Two upright M2.5 screws clamp a drone's motor mount across the end of a thin arm tube, 14 mm outside and 12 mm inside, and this part keeps them from crushing it. The screws cross the tube's axis 3.5 and 14.5 mm from its end, the mount covers the last 21 mm, and three 1.8 mm motor leads must still get through the bore. Make 1,200 a year, for outdoor use.

Clamp load needs a solid path from the top of the tube to the bottom, and the leads need a way past it. A round plug with an upright web gives both. It is 11.9 mm across, for a bonded fit in the 12 mm bore, and 21 mm long, as far as the mount reaches.

The web is 4.4 mm wide. The screws pass through it in 2.7 mm holes, with 0.85 mm of nylon on each side. The outer ring is also 0.85 mm thick. That leaves a way 2.9 mm deep on either side of the web, so two leads lie one above the other on one side and the third on the other. The inside corners of both ways are rounded to 0.6 mm along their length, but that doesn't spare the insulation: the leads are pulled in over the edges at the ends, which could cut it if they were left sharp. So the edges of both ways are rounded to 0.5 mm at both ends, all the way round. At the inner end the 0.85 mm ring just has room for this beside its 0.3 mm chamfer.

It is PA12, printed from powder with its axis upright so that it stays round. The inner end has a small chamfer to start it in the tube.

The part in CadQuery (millimetres):

```python
"""Tip liner. x runs outward along the tube's axis from the drone's middle, so the tube ends at x = 169; z is up."""

import math
import cadquery as cq

LINER_D = 11.9
LINER_WALL = 0.85
TUBE_TO = 169
TIP_LINER = 21
TIP_WEB = 4.4
SLEEVE_SCREW_RS = (154.5, 165.5)

liner = (
    cq.Workplane("YZ")
    .workplane(offset=TUBE_TO - TIP_LINER)
    .circle(LINER_D / 2)
    .extrude(TIP_LINER)
    .faces("<X")
    .edges()
    .chamfer(0.3)
)

way_r = LINER_D / 2 - LINER_WALL
way_z = math.sqrt(way_r**2 - (TIP_WEB / 2) ** 2)
ways = (
    cq.Workplane("YZ")
    .workplane(offset=TUBE_TO)
    .moveTo(TIP_WEB / 2, -way_z)
    .threePointArc((way_r, 0), (TIP_WEB / 2, way_z))
    .close()
    .extrude(-TIP_LINER)
    .edges("|X")
    .fillet(0.6)
)
liner = liner.cut(ways).cut(ways.mirror("XZ"))

# the leads are pulled in over the ways' edges at both ends
liner = (
    liner.faces("|X")
    .edges()
    .filter(lambda e: e.BoundingBox().ylen < LINER_D / 2)
    .fillet(0.5)
)

screws = (
    cq.Workplane("XY")
    .pushPoints([(r, 0) for r in SLEEVE_SCREW_RS])
    .circle(1.35)
    .extrude(LINER_D, both=True)
)

result = liner.cut(screws)
```
